A drone's motor controller sits in a closed case and loses 150 W in hover. Design the part that cools it and separates it from the air duct. Heights are from the case's rim; lengths from the middle of the controller's flat face.

1. The controller's flat face, 96 × 78 mm, is bonded on from below. It needs the first 13.5 mm of height.
2. Inside, the case is 43 mm high. At 16 mm height it is 87.6 mm wide, with end walls at -56.4 and +58.2 mm, leaning inward by 6 and 31 degrees. Its corners are rounded.
3. The side walls have openings 78 mm long, centred at -10.5 mm, from 16 to 41 mm height. Air crosses at about 5 m/s.
4. M3 screws come square through the end walls: two at -57 and 10 mm height (±25 mm across), three at +61 and 10.8 mm height (0 and ±32).
5. Two 2 mm lamp leads enter the controller's flat face at +42 mm.
6. Stay within 50 K above the air.
7. 1,800 a year.

At 150 W and 50 K the part must pass 3 W/K. I use 26 fins, 24 mm high and 87 mm long, with an area of 26 × 2 × 24 × 87 = 0.11 m². At about 37 W/m²K in this airflow that is 4 W/K, or 37 K. It has to be measured.

The fins are 0.5 mm thick at 3 mm pitch, finer than an extrusion die allows. So the base is sawn from a 6063-T6 extrusion and the fins are skived up from it. This alloy conducts well and skives cleanly. The fins run across the case, from opening to opening, and end 3 mm below its roof.

The base is 2.5 mm thick and starts at 13.5 mm height, just above the controller. Its ends thicken into 5 mm lips that follow the leaning walls and give the five M3 screws their thread. The profile includes these lips, so they cost no milling. Corners are milled back to clear the case's rounds, and a 5 mm hole passes the lamp leads. It is anodised. On assembly, sealant fills this hole and the gap round the base, 0.3 mm at the sides and up to 2 mm at the corners, to keep rain in the duct off the controller.

CAD program (CadQuery, mm):

```python
"""Heat sink."""

import cadquery as cq

CASE_H = 45
CASE_WALL = 2
CASE_EDGE = 6
CASE_BASE, CASE_TOP = (-54, 63, 41), (-50, 40, 38)  # x from, x to, half width, inside the edge radius
FIN_T = 0.5
FIN_H = 24
FIN_PITCH = 3
FINS = 26
FIN_FROM = -48
FIN_ROOT = 16
SINK_T, SINK_W, SINK_LIP, SINK_LEAD_X = 2.5, 87, (10, 5), 42  # lip: length, thickness
SINK_SCREW_DROP, SINK_SCREW_Y = 6, ((-25, 25), (-32, 0, 32))  # at the case's tail and at its nose


def both_sides(points):
    """Half an outline, completed across the X axis."""
    return [*points, *[(x, -y) for x, y in reversed(points) if y]]


def case_end(end):
    """The inside of the case's tail (0) or nose (1), level with the fins' root. Its Z points out, and its Y up the slope."""
    slope, side = cq.Vector(CASE_TOP[end] - CASE_BASE[end], 0, CASE_H - CASE_EDGE), 2 * end - 1
    out = cq.Vector(side * slope.z, 0, -side * slope.x).normalized()
    x = CASE_BASE[end] + slope.x * FIN_ROOT / slope.z + (CASE_EDGE - CASE_WALL) / out.x
    return cq.Plane(origin=(x, 0, FIN_ROOT), xDir=(0, side, 0), normal=out)


FIN_SPAN = (FINS - 1) * FIN_PITCH
FIN_MIDDLE = FIN_FROM + FIN_SPAN / 2


def sink_lip(end):
    """The heat sink's section at the case's tail or nose, (x, z), from the fins' root round to the underside."""
    wall, (length, thickness) = case_end(end), SINK_LIP
    under = (thickness * wall.zDir.z - SINK_T) / wall.yDir.z
    corners = [(0, 0, 0), (0, -length, 0), (0, -length, -thickness), (0, under, -thickness)]
    return [(p.x, p.z) for p in map(wall.toWorldCoords, corners)]


def sink_outline():
    """Its corners clear the rounds of the case."""
    points = both_sides([(-58, 38), (-52, SINK_W / 2), (53, SINK_W / 2), (64, 35)])
    return cq.Workplane("XY").polyline(points).close()


fins = (
    cq.Workplane("XY", origin=(FIN_MIDDLE, 0, FIN_ROOT))
    .rarray(FIN_PITCH, 1, FINS, 1)
    .rect(FIN_T, SINK_W)
    .extrude(FIN_H)
)

sink = (
    cq.Workplane("XZ")
    .polyline(sink_lip(0) + sink_lip(1)[::-1])
    .close()
    .extrude(SINK_W / 2, both=True)
    .intersect(sink_outline().extrude(FIN_ROOT))
    .union(fins)
)

for end, row in enumerate(SINK_SCREW_Y):
    sink = (
        sink.copyWorkplane(cq.Workplane(case_end(end)))
        .pushPoints([(y, -SINK_SCREW_DROP) for y in row])
        .hole(3, SINK_LIP[1] + 2)
    )

sink = (
    sink.copyWorkplane(cq.Workplane("XY", origin=(SINK_LEAD_X, 0, FIN_ROOT)))
    .hole(5, SINK_T + 1)
)

result = sink
```
